Under the tower of a pallet truck, each fork is a channel 150 mm wide and 46 mm deep, open below. Its top has a 64 mm wide slot there for a crank, which leaves the two flanges poorly tied. We need a piece that ties them together at the bottom.

Take the tower's front face and the fork's top as datum. The slot runs from 3 to 100 mm behind the face, where the fork ends. Flat stiffeners line both flanges and leave 134 mm between them. The crank's end sweeps down to 38 mm below the top. Nothing may hang below the fork's lower edge.

Bending at the face reaches 0.9 kN·m and pulls the lower edge. The forks work indoors and are painted after welding. Two go into each truck, 2,000 a year.

There are 8 mm of height between the crank's sweep and the fork's lower edge. A flat 4 mm plate, flush with that edge, uses half of it and leaves 4 mm under the crank.

The plate is S355, like ordinary structural sheet, so it welds readily to the stiffeners. It is laser cut to a plain rectangle of 134 x 108 mm, with no bends or holes, and coated with the frame.

It fills the gap between the stiffeners and runs from the fork's rear end to 8 mm ahead of the tower's face, so it spans the whole slot. If it carried all of the lower edge's pull, that would be 0.9 kN·m over 42 mm, or 21 kN. On 134 x 4 mm this is 40 MPa, so thicker plate would only cost clearance.

The part in CadQuery (millimetres):

```python
"""Sole. Joins a fork's flanges under the tower, where the crank's slot leaves them poorly tied.

x runs forward from the tower's face, and z up from the fork's lower edge, 46 mm below its top.
"""

import cadquery as cq

fork_w = 150
sheet = 4
rib_t = 4
sole_x = 8
tower_d = 100

w = fork_w / 2 - sheet - rib_t

result = (
    cq.Workplane("XY", origin=(-tower_d, 0, 0))
    .box(tower_d + sole_x, 2 * w, sheet, centered=(False, True, False))
)
```
